- Carries three aerials at the tail of a small camera drone: a video aerial on an SMA bulkhead socket (1/4-36 thread, 6.35 mm) and two receiver aerials in 3.2 mm tubes, all pointing backward.
- Two 5 mm posts stand 28.5 mm apart. Datum: midway between them, at the top of the hard 8.5 mm rings round their feet.
- A top plate lies 17.6 mm above; at the middle it reaches 8.5 mm behind the posts, and nothing but the aerials should reach further back.
- At each post, the part must press the ring down with at least 40 N when the plate is screwed on.
- Cables pass forward underneath, so keep the lower part open.
- Aerials get knocked often and should give, not snap. Yearly need: 300.

Knocked aerials call for a soft carrier, and the posts for something that grips and pushes. Moulded TPU does all three in one piece.

Two sleeves, 4.8 mm in the bore, stretch over the posts. They are 18.2 mm long in a 17.6 mm space, which gives about 49 N each at an estimated modulus of 40 MPa.

A bridge 3 mm thick joins them, bowed backward so that its rear face lies 8 mm behind the posts, just under the plate's end. It is 6.5 mm high and leaves 10.5 mm open below for cables, 6 mm at the middle. Its top stops at 17 mm, so the plate squeezes only the sleeves.

In the middle a flat eye, 4 mm thick, gives the socket a square seat round a 6.5 mm hole. The tubes push into 3 mm holes, 0.2 mm tight. All three holes run the same way, so one slide in the mould forms them.

The model, in FreeCAD:

```python
"""Tail mount. Two sleeves, and a bowed bridge under the top plate that carries the aerials. The origin lies between the sleeves' feet."""

import FreeCAD as App
import Part
from FreeCAD import Vector

POST_PITCH_Y = 28.5
POST_Y = POST_PITCH_Y / 2
BAY_H = 28
LEAD_IN = 0.4  # of bores and standoffs
BOSS_D, BOSS_H = 8.5, 10.4  # the boss round the standoff, held down by this part's sleeve above it
SLEEVE_SQUEEZE = 0.6  # of the free length
SLEEVE_D, SLEEVE_H = BOSS_D, BAY_H - BOSS_H + SLEEVE_SQUEEZE
MOUNT_H = 17  # the bridge stays clear of the top plate
SLEEVE_BORE = 4.8  # stretches 0.2 over the standoff
BRIDGE_T, BRIDGE_H, BRIDGE_FILLET = 3, 6.5, 4
BRIDGE_BOW, BRIDGE_SPAN = 6.5, 26.5  # the bridge's middle behind the standoffs, and the opening under it
SMA_D, SMA_EYE_D, SMA_EYE_T, SMA_Z = 6.5, 11, 4, 11.5  # for the video aerial's SMA bulkhead socket, 1/4-36
AERIAL_D, AERIAL_Y, AERIAL_Z = 3, 7.5, 13.8  # grip the 3.2 mm tubes of the receiver's two aerials
SIDES = (-1, 1)

X = Vector(1, 0, 0)
DEPTH = BRIDGE_BOW + BRIDGE_T
BOW_R = (POST_Y**2 + BRIDGE_BOW**2) / (2 * BRIDGE_BOW)


def bow(offset):
    """Arc from sleeve to sleeve, offset outwards from the bridge's middle line."""
    x = (BOW_R - BRIDGE_BOW) * offset / BOW_R
    y = POST_Y * (1 + offset / BOW_R)
    return Part.Arc(Vector(x, -y, 0), Vector(BRIDGE_BOW + offset, 0, 0), Vector(x, y, 0)).toShape()


# The bridge's ends lie inside the sleeves
outer, inner = bow(BRIDGE_T / 2), bow(-BRIDGE_T / 2)
ends = [Part.makeLine(outer.Vertexes[i].Point, inner.Vertexes[i].Point) for i in (0, 1)]
profile = Part.Wire([outer, ends[1], inner, ends[0]])
mount = Part.Face(profile).extrude(Vector(0, 0, MOUNT_H))

opening_h = MOUNT_H - BRIDGE_H
opening = Part.makeBox(DEPTH, BRIDGE_SPAN, 2 * opening_h, Vector(0, -BRIDGE_SPAN / 2, -opening_h))
opening = opening.makeFillet(BRIDGE_FILLET, [e for e in opening.Edges if e.BoundBox.XLength > 1])
mount = mount.cut(opening)

# Flat eye for the SMA socket
eye_x, eye_r = BRIDGE_BOW + BRIDGE_T / 2, SMA_EYE_D / 2
eye_arc = Part.Arc(
    Vector(eye_x, -eye_r, SMA_Z), Vector(eye_x, 0, SMA_Z - eye_r), Vector(eye_x, eye_r, SMA_Z)
).toShape()
eye_top = Part.makePolygon([
    Vector(eye_x, eye_r, SMA_Z),
    Vector(eye_x, eye_r, MOUNT_H),
    Vector(eye_x, -eye_r, MOUNT_H),
    Vector(eye_x, -eye_r, SMA_Z),
])
eye = Part.Face(Part.Wire([eye_arc] + eye_top.Edges)).extrude(Vector(-SMA_EYE_T, 0, 0))
mount = mount.fuse(eye).removeSplitter()

mount = mount.cut(Part.makeCylinder(SMA_D / 2, DEPTH, Vector(0, 0, SMA_Z), X))
for s in SIDES:
    mount = mount.cut(Part.makeCylinder(AERIAL_D / 2, DEPTH, Vector(0, s * AERIAL_Y, AERIAL_Z), X))

for s in SIDES:
    foot = Vector(0, s * POST_Y, 0)
    mount = mount.fuse(Part.makeCylinder(SLEEVE_D / 2, SLEEVE_H, foot)).removeSplitter()
    mount = mount.cut(Part.makeCylinder(SLEEVE_BORE / 2, SLEEVE_H, foot))
    mount = mount.cut(Part.makeCone(SLEEVE_BORE / 2 + LEAD_IN, SLEEVE_BORE / 2, LEAD_IN, foot))

result = mount.removeSplitter()
Part.show(result)
```
